A robot's suction tool is an upright tube carried at the end of a level stem. This part joins the two, so that the tube can be taken off the stem and put back in the same place.

Measure from the robot's flange face, along the stem. The stem is 22 mm thick up to 46 mm, then 17.96 mm up to 82 mm. Across the thinner length, from one side, it has M6 threads at 54 and 74 mm and a reamed 5 mm hole right through at 64 mm. The tube's axis is at 107 mm. Its aluminium wall has a flat-bottomed round recess, 28.2 mm across, whose floor is at 86 mm and whose mouth is at 81 mm. The joint to the tube is permanent.

Tool and item press down with about 100 N at the tube's axis. If the tool jams, the drive can twist the stem with 44 N m. Quantity: 150 a year.

Stem and recess call for a plain sleeve, so I turn it from 6061-T6, which welds to the aluminium tube. It is 28 mm outside, to fit the recess, and 40 mm long, from the stem's shoulder to the recess floor. The 18 mm bore slips onto the shank with 0.04 mm of play and has a lead-in.

A 5 mm dowel through both walls sets the angle and takes the twist: 44 / 0.018 = 2.4 kN on each side, or 125 MPa of shear in the pin and 98 MPa on the 5 mm wall. Two M6 screws clamp the sleeve to the shank. Their heads need a flat seat, so I spot-face 11 mm circles 1.5 mm deep, which leaves 3.5 mm of wall beneath. The screw holes pass one wall only. The weld at the recess can draw the bore in by more than its 0.04 mm of play, and the shank reaches that far. So I turn the bore to 17.7 mm at first and ream it to the drawn 18 mm after welding. Black anodising comes last.

CAD program (FreeCAD, mm):

```python
"""Tool socket."""

import FreeCAD as App
import Part
from FreeCAD import Vector

CLEAR = {3: 3.4, 4: 4.5, 5: 5.5, 6: 6.6, 8: 9, 10: 11, 12: 13.5, 16: 17.5}  # ISO 273 medium
CAP_HEAD = {3: 5.5, 4: 7, 5: 8.5, 6: 10, 8: 13, 10: 16, 12: 18, 16: 24}  # ISO 4762
LEAD_IN = 0.5
TOOL_REACH = 107
STEM_SEAT = 21
SHANK_D = 18
SOCKET_D = 28
SOCKET_L = 40


def drill(part, heights, d, depth):
    """Takes holes out of the part, from its -Y side."""
    for z in heights:
        # start 1 mm outside the socket
        start = Vector(0, -SOCKET_D / 2 - 1, z)
        part = part.cut(Part.makeCylinder(d / 2, depth + 1, start, Vector(0, 1, 0)))
    return part


SOCKET_END = TOOL_REACH - STEM_SEAT
SOCKET_Z = SOCKET_END - SOCKET_L
SOCKET_SCREWS, SOCKET_DOWEL, SOCKET_FLAT = [SOCKET_Z + z for z in (8, 28)], [SOCKET_Z + 18], SOCKET_D / 2 - 1.5
SOCKET_PROFILE = [(SOCKET_D / 2 - 1, SOCKET_Z), (SOCKET_D / 2, SOCKET_Z + 1), (SOCKET_D / 2, SOCKET_END - LEAD_IN), (SOCKET_D / 2 - LEAD_IN, SOCKET_END)]
SOCKET_BORE = [(SHANK_D / 2 + LEAD_IN, SOCKET_Z), (SHANK_D / 2, SOCKET_Z + LEAD_IN), (SHANK_D / 2, SOCKET_END)]


def make_tool_socket():
    socket = bush(SOCKET_PROFILE, SOCKET_BORE)
    socket = drill(socket, SOCKET_SCREWS, CAP_HEAD[6] + 1, SOCKET_D / 2 - SOCKET_FLAT)
    socket = drill(socket, SOCKET_SCREWS, CLEAR[6], 8)
    return drill(socket, SOCKET_DOWEL, 5, SOCKET_D + 1)


def bush(outside, bore):
    points = [Vector(r, 0, z) for r, z in outside + bore[::-1]]
    ring = Part.Face(Part.makePolygon(points + points[:1]))
    return ring.revolve(Vector(0, 0, 0), Vector(0, 0, 1), 360)


result = make_tool_socket()
Part.show(result)
```
